This is the moving iron of a proportional gas valve, lifted 0.6 mm by a coil against up to 7 N of spring force, without touching the tube around it. With the valve shut and z up from the top of the upper of the two flat springs that guide it: it is fixed to a stem, Ø5 up to z 0.5 and Ø4.53 from there to z 6, and holds down that spring's hub, backed by a Ø7 sleeve that stands on the lower spring's hub; a Ø4.2 coil spring stands on the stem's end. A tube of Ø14 bore surrounds it, with a stop face at z 1.8 between Ø14 and Ø15.6, and the fixed pole above has a Ø12.2 cup with its mouth at z 16.8 and its floor at 18.2. Clean dry gas surrounds it; 4,000 a year.

It must carry flux and live in the gas, so it is turned from 430, a magnetic stainless steel. The body is Ø13.5 and the nose Ø11.7, which leaves 0.25 mm of air all round in both tube and cup.

The nose is level with the cup's mouth when shut and enters it on lifting, so the pull changes less with lift than between flat faces. A Ø15 brim with its top at 1.2 mm meets the stop after 0.6 mm. The nose is then still 0.8 mm from the cup's floor and cannot stick to it.

The Ø4.5 bore presses on the Ø4.53 stem and lets the coil spring through. A Ø5.2 recess, 1 mm deep, clears the stem's thicker part. Underneath, only a Ø7 land touches the flat spring; the rest is cut back 0.4 mm to keep off its arms.

The part in build123d (millimetres):

```python
"""Plunger. Pressed on the stem, it clamps the hubs of both guide springs; its brim is the lift stop."""

from build123d import *

HEAD_D = 7
STEM_D = 5
GUIDE_BORE = 14
CUP_D = 12.2
AIR_GAP = 0.25
PLUNGER_D, PLUNGER_L, NOSE_D, NOSE_L = GUIDE_BORE - 2 * AIR_GAP, 16.8, CUP_D - 2 * AIR_GAP, 1.5
BRIM_D, BRIM_TOP, RECESS_D, RECESS_L = 15, 1.2, STEM_D + 0.2, 1
SPRING_BORE = 4.5


def half_section(*corners):
    """Half section of a round piece, from (diameter, z) corners."""
    with BuildSketch(Plane.XZ) as section:
        with BuildLine():
            Polyline([(d / 2, z) for d, z in corners], close=True)
        make_face()
    return section.sketch


PLUNGER_OUTLINE = [(NOSE_D, PLUNGER_L), (NOSE_D, PLUNGER_L - NOSE_L), (PLUNGER_D - 0.6, PLUNGER_L - NOSE_L), (PLUNGER_D, PLUNGER_L - NOSE_L - 0.3),
                   (PLUNGER_D, BRIM_TOP), (BRIM_D, BRIM_TOP)]
PLUNGER_FOOT = [(HEAD_D, 0), (HEAD_D, 0.4), (BRIM_D, 0.4)]

with BuildPart() as plunger:
    revolve(half_section((0, PLUNGER_L), *PLUNGER_OUTLINE, *reversed(PLUNGER_FOOT), (0, 0)))
    Hole(SPRING_BORE / 2)
    Hole(RECESS_D / 2, RECESS_L)

result = plunger.part
```
